This lid closes a robot vacuum's dust bin and holds its filters. Datum: hinge axis, on the centre line; x right, y forward, z up; mm.

- Mouth: x ±74.5, y 8.5 to 68.5, rim at z -2.6, with a 1.5 foam seal 4 wide round it.
- Hinges: 2 mm pins at x ±55, turning in lugs 8.4 apart.
- Catch: a recess 1.4 deep in the bin's front face, y 74, x -59.5 to -46.5, upper edge z -14.8, lower edge z -28.8.
- Filters: mesh 0.4, prefilter 3, pleated element 82 x 40 x 10, stacked; a separate cover closes them from above, at z 0.5.
- Clean air leaves forward at y 74.4, into an opening x 29 to 61, z -11.4 to -2. The way there is a notch in the bin's front wall, x 27 to 63, open above and down to z -13.3; the seal round the mouth is interrupted there.
- The robot's shell is at z 2.8.

The lid opens 170° by hand for each emptying and sees 2,000 Pa of suction. The user should see the dust. Washable; 50,000 a year.

With the shell so close above, the plate can only be about 2 mm thick, so the filters hang below it in a pocket that also stiffens it. Clear ABS shows the dust and is tough enough for a snap catch. One moulding holds plate, pocket, air spout, knuckles and catch.

The plate overlaps the mouth by 4 mm and squeezes the seal from 1.5 to 1.05 mm. Suction pulls it down further.

The pocket is 86 x 44 mm with 1.6 mm walls. Eight windows in its floor let air up through the filters, and bars of about 2.5 mm carry them. The spout leaves the pocket forward, toward the fan.

The catch is a 12 mm wide arm, 1.5 mm thick, with a 1.1 mm square hook. Releasing it strains the arm by 1.5 x 1.5 x 1.1 / 13.3² = 1.4%. A tab below the hook takes the finger.

The arm runs into the plate over its full 12 mm, and a slide in the mould, drawn rearward under the plate, forms the hook. A window through the plate above the hook would save the slide, but if it were as wide as the arm, the arm would hang only by its two upper corners, 1.5 x 2.05 mm each. Bending it by 1.4% takes some 126 N mm, which would twist these corners at about 60 MPa, over twice what ABS bears in shear. A hook and window of half that width would still leave only 6 mm of root, at 6 x 126 / (6 x 1.5²) = 56 MPa. The full root bears the same 126 N mm at 6 x 126 / (12 x 1.5²) = 28 MPa, below ABS's yield of about 40 MPa. A 0.5 mm bevel eases its inner corner, which the finger's pull puts in tension.

The hinge pins grip the lid's 1.96 mm holes and turn in the bin's lugs.

The model, in build123d:

```python
"""Bin lid, drawn in the robot's coordinates: the hinge axis lies at y = -119, z = 63.8."""

import math
from functools import cache
from build123d import *

DRAFT = 0.6
TIGHT = 0.08  # interference of a knurled or grooved pin in plastic
PIN_D = 2
FAN_X = 45
DUCT_W = 35.6
SPOUT_Z = 52.4
TANK_FRONT = -45
MOUTH = (-74.5, 74.5, -110.5, -50.5)  # the bin's opening
LID_Z, LID_TOP, LID_LAP, HINGE_Y, HINGE_Z, HINGES_X, KNUCKLE_R, KNUCKLE_W = 62.25, 64.3, 4, -119, 63.8, (-55, 55), 2.4, 8
CATCH_X, CATCH_W, CATCH_T, CATCH_Z, CATCH_BARB, CATCH_TAB = -53, 12, 1.5, 49, 1.1, 7  # keeps the lid shut
SPOUT_END = TANK_FRONT + 0.45  # makes up for the draft of the robot's wall ahead of the spout
POCKET, POCKET_Z, POCKET_T = (-14, 72, -100, -56), 37, 1.6  # the filters' pocket


def cut(*solids):
    add(list(solids), mode=Mode.SUBTRACT)


def grow(*solids):
    add(list(solids))


def outline(corners, z, inset=0.0):
    """A closed outline through corners (x, y) or (x, y, radius), anticlockwise, drawn in by inset."""
    turns = []
    for before, here, after in zip([corners[-1], *corners[:-1]], corners, [*corners[1:], corners[0]]):
        p = Vector(here[0], here[1], z)
        a, b = (p - Vector(before[0], before[1], z)).normalized(), (Vector(after[0], after[1], z) - p).normalized()
        half = math.atan2(a.cross(b).Z, a.dot(b)) / 2
        inward = (Vector(-a.Y, a.X) + Vector(-b.Y, b.X)).normalized()
        p += inward * (inset / math.cos(half))
        r = max(here[2] - math.copysign(1, half) * inset, 0.2) if len(here) > 2 and here[2] else 0
        run = r * abs(math.tan(half))
        turns.append((p - a * run, p + inward * math.copysign(r / math.cos(half) - r, half), p + b * run, r))
    edges = []
    for (start, middle, end, r), following in zip(turns, [*turns[1:], turns[0]]):
        if r:
            edges.append(Edge.make_three_point_arc(start, middle, end))
        edges.append(Edge.make_line(end, following[0]))
    return Wire(edges)


def drafted(shape, data, z0, z1, draft, inset):
    if not draft:
        return Solid.extrude(Face(shape(data, z0, inset)), (0, 0, z1 - z0))
    return Solid.make_loft([shape(data, z0, inset), shape(data, z1, inset + abs(z1 - z0) * math.tan(math.radians(draft)))], ruled=True)


def prism(corners, z0, z1, draft=DRAFT, inset=0.0):
    """An outline at z0, extruded to z1; it narrows on the way by its draft, or widens if that is negative."""
    return drafted(outline, list(corners), z0, z1, draft, inset)


def rectangle(x0, x1, y0, y1, r=0):
    (x0, x1), (y0, y1) = sorted((x0, x1)), sorted((y0, y1))
    return [(x0, y0, r), (x1, y0, r), (x1, y1, r), (x0, y1, r)]


def block(x0, x1, y0, y1, z0, z1, draft=DRAFT, r=0, inset=0.0):
    return prism(rectangle(x0, x1, y0, y1, r), z0, z1, draft, inset)


def slab(x0, x1, y0, y1, z0, z1, r=0, inset=0.0):
    return block(x0, x1, y0, y1, z0, z1, 0, r, inset)


def about(at, length, width):
    return at[0] - length / 2, at[0] + length / 2, at[1] - width / 2, at[1] + width / 2


def rod(a, b, d):
    way = Vector(b) - Vector(a)
    return Solid.make_cylinder(d / 2, way.length, Plane(origin=a, z_dir=way))


def across(corners, x0, x1):
    """An outline of (y, z) corners, extruded along x."""
    return Plane.YZ * prism(corners, x0, x1, 0)


def spout(inset, y1, z0, z1, draft):
    return block(FAN_X - DUCT_W / 2 + inset, FAN_X + DUCT_W / 2 - inset, POCKET[3] - 5, y1, z0, z1, draft)


@cache
def make_bin_lid():
    face = TANK_FRONT + 0.25
    barb, tab = TANK_FRONT - CATCH_BARB, CATCH_Z - CATCH_TAB  # a square hook, formed by a slide from behind; a finger lifts the tab below it
    hook = [(face + CATCH_T, LID_TOP), (face, LID_TOP), (face - 0.5, LID_Z), (face, LID_Z - 0.5), (TANK_FRONT + 0.1, CATCH_Z - 0.1), (barb, CATCH_Z - 0.1), (barb, CATCH_Z - 0.7), (face + 0.1, CATCH_Z - 3.5), (face + 0.2, tab), (face + CATCH_T - 0.25, tab), (face + CATCH_T, LID_Z)]  # with a bevel in the corner of its root
    toe, crest = POCKET[2] - 2, HINGE_Z + KNUCKLE_R - 0.2
    arm = [(HINGE_Y, LID_Z), (toe, LID_Z), (toe, LID_TOP), (MOUTH[2], crest), (HINGE_Y, crest)]
    with BuildPart() as lid:
        add(slab(*MOUTH, LID_Z, LID_TOP, 2, -LID_LAP))
        grow(block(*POCKET, LID_Z, POCKET_Z, r=3), spout(0, SPOUT_END, LID_TOP, SPOUT_Z - POCKET_T, DRAFT))
        add(slab(CATCH_X - CATCH_W / 2 - 4, CATCH_X + CATCH_W / 2 + 4, MOUTH[3], face + CATCH_T, LID_Z, LID_TOP))
        add(across(hook, CATCH_X - CATCH_W, CATCH_X + CATCH_W) & block(*about((CATCH_X, face), CATCH_W, CATCH_W), LID_Z, tab))
        for x in HINGES_X:
            grow(rod((x - KNUCKLE_W / 2, HINGE_Y, HINGE_Z), (x + KNUCKLE_W / 2, HINGE_Y, HINGE_Z), 2 * KNUCKLE_R), across(arm, x - KNUCKLE_W / 2, x + KNUCKLE_W / 2))
            cut(rod((x - KNUCKLE_W, HINGE_Y, HINGE_Z), (x + KNUCKLE_W, HINGE_Y, HINGE_Z), PIN_D - TIGHT / 2))
        cut(block(*POCKET, LID_TOP, POCKET_Z + POCKET_T, r=3, inset=POCKET_T), spout(POCKET_T, TANK_FRONT + 1, LID_TOP, SPOUT_Z, DRAFT))
        with BuildSketch(Plane.XY.offset(POCKET_Z)):
            with Locations(((POCKET[0] + POCKET[1]) / 2, (POCKET[2] + POCKET[3]) / 2)):
                with GridLocations(19.5, 18.5, 4, 2):
                    RectangleRounded(17, 16, 1.5)
        extrude(amount=POCKET_T, mode=Mode.SUBTRACT)
    return lid.part


result = make_bin_lid()
```
